This piece closes the lower end of a thermometer probe and anchors the sensing helix. Heights count up from the end face of the stem.
- Stem: 6.4 mm outside, 5 mm bore; the joint must be tight to oil at 140 °C and 1.1 bar.
- Helix: ribbon 0.8 mm wide, 4.4 mm inside, rising 1.2 mm a turn. Its lower end starts at 1.55 mm and is welded on over 0.85 mm of rise. This lap is trimmed by up to 0.45 mm either way to set the span.
- Shaft: 0.8 mm wire on the axis, foot at 2.75 mm, its edge chamfered 0.15 mm at 45°. It hangs free in use. During assembly it is pushed down 0.8 mm, and must then be centred and held against 70 N.
- Room: 4 mm beyond the stem's end.
- Yearly need: 10,000.

Stem and helix are both welded to the plug, so it is stainless 304, turned from bar in plain steps.

A 4.95 mm shank, 1 mm long, centres it in the stem. The 1 mm head matches the stem's 6.4 mm outside, so the laser seam runs round a flush joint. The head's outer edge is rounded to 0.6 mm.

Above the shank a 4.4 mm spigot carries the ribbon and ends at 2.7 mm, with a 0.3 mm chamfer. The shank's shoulder lies 0.55 mm below the ribbon's normal start, so the full 0.45 mm of extra lap still fits.

The spigot's end has a 90° conical seat, 2 mm wide. The shaft's chamfer meets it after 0.8 mm of travel. The cone centres the foot and takes the assembly push, which would otherwise go through the helix.

The part in FreeCAD (millimetres):

```python
"""Tip plug."""

import FreeCAD as App
import Part
from FreeCAD import Vector

SLIP = 0.05  # play of the shank in the stem's bore, on diameter
EDGE = 0.3
STEM_D, STEM_BORE = 6.4, 5
TIP_HEAD, TIP_R, TIP_SHANK, TIP_SPIGOT = 1, 0.6, 1, 1.7
ANVIL_D = 2
RIBBON_T = 0.1
HELIX_R = 2.25
SPIGOT_D = 2 * HELIX_R - RIBBON_T

head = Part.makeCylinder(STEM_D / 2, TIP_HEAD, Vector(0, 0, -TIP_HEAD))
bottom_edge = min(head.Edges, key=lambda e: e.CenterOfMass.z)
head = head.makeFillet(TIP_R, [bottom_edge])

shank = Part.makeCylinder((STEM_BORE - SLIP) / 2, TIP_SHANK)

spigot = Part.makeCylinder(SPIGOT_D / 2, TIP_SPIGOT, Vector(0, 0, TIP_SHANK))
top_edge = max(spigot.Edges, key=lambda e: e.CenterOfMass.z)
spigot = spigot.makeChamfer(EDGE, [top_edge])

plug = head.multiFuse([shank, spigot])

anvil_seat = Part.makeCone(
    0, ANVIL_D / 2, ANVIL_D / 2, Vector(0, 0, TIP_SHANK + TIP_SPIGOT - ANVIL_D / 2)
)

result = plug.cut(anvil_seat)
Part.show(result)
```
